Two legs hold a robot pianist's finger mechanism over the keyboard; you design the leg. It runs in one upright plane, 297 mm from the robot's middle. Twenty a year.

Datum: the floor under the front of the piano's case, x toward the piano. The upper fitting ends at x -127, height 719, and the lower one at x 110, height 80, on a rigid levelling foot that is screwed to the floor. Both fittings are made to suit your section and stand upright.

The piano's case fills everything at x above 0 and height above 605. Near the top, solenoids reach back to x -103.5, and a wrist support comes within 31 mm of your plane.

Worst load: a person leans on the mechanism with 200 N, straight down on the upper end. The fingers' height depends on this leg, so it should hardly give. It is in full view, indoors.

The leg has to pass under the case, so it is a tube with two right-angle bends: down at x -127, level at height 515, and down again at x 110. The top of the level run stays 72 mm below the case.

The load hangs 237 mm from the lower leg, which makes 47 N m. A 35 x 2.5 tube in S235 has a section modulus of 1,937 mm³, so it sees 24 MPa, and up to about 70 MPa locally in the lower bend, which flattens slightly under load; the steel yields at 235 MPa. Stiffness matters more: the tube's own bending, with the bends' flattening, lets the upper end sink about 1 mm under the full 200 N, and the fingers' own forces are far smaller. At 35 mm the tube also clears the solenoids by 6 mm.

Both bends have a centreline radius of 53 mm, about one and a half diameters, and are made over a mandrel so that the tube stays round. The end fittings are welded in before the leg is powder-coated white.

CAD program (build123d, mm):

```python
"""Stand tube."""

from build123d import *

PLATE_TOP = 730
PLATE_T = 5
PLATE_Z = PLATE_TOP - PLATE_T
STAND_D = 35
STAND_WALL = 2.5
STAND_X = -127
STAND_FOOT_X = 110
STAND_RUN_Z = 515
STAND_FOOT_Z = 80
STAND_BEND = 53
PLUG_FLANGE = 6
STAND_PATH = [(STAND_X, 0, PLATE_Z - PLUG_FLANGE), (STAND_X, 0, STAND_RUN_Z), (STAND_FOOT_X, 0, STAND_RUN_Z), (STAND_FOOT_X, 0, STAND_FOOT_Z)]
path = STAND_PATH
radius = STAND_BEND
d = STAND_D
wall = STAND_WALL

with BuildPart() as tube:
    with BuildLine() as line:
        FilletPolyline(*path, radius=radius)
    with BuildSketch(Plane(path[0], z_dir=Vector(path[1]) - Vector(path[0]))):
        Circle(d / 2)
        Circle(d / 2 - wall, mode=Mode.SUBTRACT)
    sweep(path=line.wire())

result = tube.part
```
